- One layer of a pump's control box. It houses a small air turbine that powers the electronics. 1,000 a year, hosed down outdoors.
- Outline 120 x 145 mm with 6.5 corners, like the layers above and below. Datum: centre of the underside.
- Wheel: 48 mm across, on the centre, reaching 6.5 mm up into the case. Its dynamo hangs on a flat 72 x 86 mm plate against the underside, centred at (0, -7), with M4 screws at (±30, 30) and (±30, -44).
- Air at 0.3 bar arrives from above at (-15, -40). Use at most 50 L/min. It leaves the wheel's room through three 7 mm holes in the dynamo's plate.
- Also passing through: solenoid exhaust at (-45.5, 0), 5 mm, and wires in a 10 mm seal at (-18, 56).
- M6 threads above at (±45.5, ±18); M6 cover screws from below at (±51, ±64).
- Neighbours' face seals run on a 109 x 134 mm line with 30 mm corners.

The jet is the only delicate feature. I mill it as an open groove in the underside, 1.5 mm wide and 2 deep, and the dynamo's plate closes it. That avoids a long fine drilling. It runs from the air hole toward (-22, -6), so its line passes 22.8 mm from the wheel's centre, just inside the rim. At 0.3 bar the air leaves at about 206 m/s, so 3 mm² passes some 37 L/min.

The wheel's room is 50 mm across and 8 deep, with 1 mm round the rim and 1.5 above. The case is 26 mm high, which leaves solid metal over the wheel and depth for 13 mm threads from below. Screws to the layer above have their heads sunk 12 mm.

Air, exhaust and wires each get a straight hole, and both faces stay flat along the seal lines. The piece is a plate with pockets from one side, so I mill it from 6061 bar and anodise it against the weather.

CAD program (CadQuery, mm):

```python
"""Generator case."""

import math
import cadquery as cq


def corners(a, b):
    return [(a, b), (-a, b), (-a, -b), (a, -b)]


BOX_W, BOX_L, BOX_R = 120, 145, 6.5
GENERATOR_H = 26
COVER_SCREWS = corners(51, 64)
GENERATOR_SCREWS = corners(45.5, 18)
REGULATOR_Y = -40
BLEED_D = 5
BLEED, WIRE_HOLE, WIRE_D = (-15, REGULATOR_Y), (-18, 56), 10
DUCTS = [BLEED, (-45.5, 0)]  # air for the jet, and the solenoid's exhaust
TURBINE_D, TURBINE_DEPTH, NOZZLE, NOZZLE_W, NOZZLE_DEPTH = 50, 8, [BLEED, (-22, -6)], 1.5, 2
DYNAMO_PLATE_Y = -7
DYNAMO_PLATE_SCREWS = [(x, DYNAMO_PLATE_Y + y) for x, y in corners(30, 37)]


def drilled(points, d, depth):
    """Flat-ended holes, up from the bottom face."""
    return cq.Workplane("XY").pushPoints(points).circle(d / 2).extrude(depth)


def tapped(points, d, depth, pitch):
    """The rooms that drills and taps leave."""
    core = drilled(points, d - pitch, depth + 2.5 * pitch)
    return drilled(points, d, depth).union(core)


def channel(a, b, width, depth):
    """A milled channel along a straight run."""
    (ax, ay), (bx, by) = a, b
    return (
        cq.Workplane("XY")
        .center((ax + bx) / 2, (ay + by) / 2)
        .slot2D(math.dist(a, b) + width, width, math.degrees(math.atan2(by - ay, bx - ax)))
        .extrude(depth)
    )


result = (
    cq.Workplane("XY")
    .box(BOX_W, BOX_L, GENERATOR_H, centered=(True, True, False))
    .edges("|Z")
    .fillet(BOX_R)
    .cut(drilled([(0, 0)], TURBINE_D, TURBINE_DEPTH))
    .cut(channel(*NOZZLE, NOZZLE_W, NOZZLE_DEPTH))
    .cut(drilled(GENERATOR_SCREWS, 6.6, GENERATOR_H))
    .cut(drilled(GENERATOR_SCREWS, 11, 12))
    .cut(tapped(COVER_SCREWS, 6, 13, 1))
    .cut(tapped(DYNAMO_PLATE_SCREWS, 4, 10, 0.7))
    .cut(drilled(DUCTS, BLEED_D, GENERATOR_H))
    .cut(drilled([WIRE_HOLE], WIRE_D, GENERATOR_H))
)
```
